- A trailing wheel under the heel of a toy robot. It drives nothing and must turn together with its axle.
- Axle: steel, 2.0 mm in diameter, knurled to about 2.06 mm where the wheel sits, 7 mm above the floor, ending 33.5 mm from the toy's middle plane.
- Inboard, the axle's bearing ends at 28.2 mm from that plane. Just below the axle, the edge of the chassis plate stands a little further out, at 28.3 mm. The wheel may run against either.
- Outboard, the leg's wall leaves room up to 35.5 mm.
- The wheel is fitted last, from outside, with the axle already in its bearings.
- Load up to 2.5 N, about 270 rpm, on wood, tile and vinyl floors.
- No sharp edges.
- 100,000 a year.

With the axle 7 mm up, the wheel is 14 mm across. It drives nothing, so it needs no rubber tyre, and a bare acetal tread 4 mm wide is enough. Acetal also slides well where the hub meets the plate's edge.

A solid disc would sink as it cools. The wheel is therefore cored from the outer side, which leaves a rim and a web of 1.3 mm each round a 5.2 mm hub. The edges of the tread are rounded by 0.6 mm.

The hub reaches 1.1 mm inboard of the tread, to 28.4 mm, and so keeps 0.1 mm from the plate's edge and 0.2 mm from the bearing. Its bore is 1.94 mm, a press fit of about 0.12 mm on the axle's knurl, with a lead-in. The bore is blind: the press stops when the axle meets its floor, which sets these gaps every time. The 1 mm floor also covers the axle's end. The wheel ends at 34.5 mm, inside the leg.

The model, in build123d:

```python
"""Rear wheel. Z runs outward along the axle from the tread's inboard face, 29.5 mm from the toy's middle plane."""

import math
from build123d import *

RIB_DRAFT = 0.7
PLAY = 0.2
LEAD_IN = 0.3
PRESS_BORE = 1.94
HUB_D = 5.2
BORE_FLOOR = 1
WHEEL_W = 4
WHEEL_FLANGE_T = 0.9
TREAD_EDGE = 0.6
REAR_AXLE_Z = 7


def tan(angle):
    return math.tan(math.radians(angle))


WHEEL_HUB_IN = WHEEL_FLANGE_T + PLAY
UP = Align.CENTER, Align.CENTER, Align.MIN
DOWN = Align.CENTER, Align.CENTER, Align.MAX


def inward(points, by):
    """The outline, running anticlockwise, with each side moved inward."""
    if sum(a[0] * b[1] - b[0] * a[1] for a, b in zip(points, points[1:] + points[:1])) < 0:
        points = points[::-1]
    moved = []
    for before, here, after in zip(points[-1:] + points[:-1], points, points[1:] + points[:1]):
        a, b = (Vector(here) - Vector(before)).normalized(), (Vector(after) - Vector(here)).normalized()
        reach = by / (1 + a.dot(b))
        moved.append((here[0] - (a.Y + b.Y) * reach, here[1] + (a.X + b.X) * reach))
    return moved


def outline(points, plane=Plane.XY, corner=0, inset=0):
    with BuildSketch(plane) as sketch:
        Polygon(*inward(points, inset), align=None)
        if corner - inset > 0.6:
            fillet(sketch.vertices(), corner - inset)
    return sketch.sketch


def post(at, diameter, low, high, taper=RIB_DRAFT):
    """A round boss or core pin that has its diameter at Z = low and narrows toward Z = high."""
    length = abs(high - low)
    seat = Plane((*at, low), z_dir=(0, 0, high - low))
    return Solid.make_cone(diameter / 2, diameter / 2 - length * tan(taper), length, seat) if taper else Solid.make_cylinder(diameter / 2, length, seat)


def turned(points, axis=Axis.Z, corner=0):
    """A solid of revolution about Z, or about Y, from (radius, height) points."""
    with BuildPart() as solid:
        revolve(outline(points, Plane.XZ if axis == Axis.Z else Plane.XY, corner), axis)
    return solid.part


def bore(diameter, mouth, end, at=(0, 0), taper=0):
    """A hole from its chamfered mouth at Z = mouth to Z = end."""
    radius, throat = diameter / 2, mouth + math.copysign(LEAD_IN, end - mouth)
    return Pos(*at) * turned([(0, mouth), (radius + LEAD_IN, mouth), (radius, throat), (radius - abs(end - throat) * tan(taper), end), (0, end)])


radius = REAR_AXLE_Z
flange = 0
hole = PRESS_BORE
axle_end = WHEEL_W
floor = BORE_FLOOR

with BuildPart() as solid:
    Cylinder(radius, WHEEL_W, align=UP)
    if flange:
        Cylinder(radius + flange, WHEEL_FLANGE_T, align=DOWN)
    else:
        fillet(solid.edges().filter_by(GeomType.CIRCLE), TREAD_EDGE)
    add(post((0, 0), 2 * radius - 2.6, WHEEL_W, 0.5 if flange else 1.3, 2), mode=Mode.SUBTRACT)
    add([post((0, 0), HUB_D, 0, axle_end + floor), post((0, 0), HUB_D, 0, -WHEEL_HUB_IN)])
    add(bore(hole, -WHEEL_HUB_IN, axle_end), mode=Mode.SUBTRACT)

result = solid.part
```
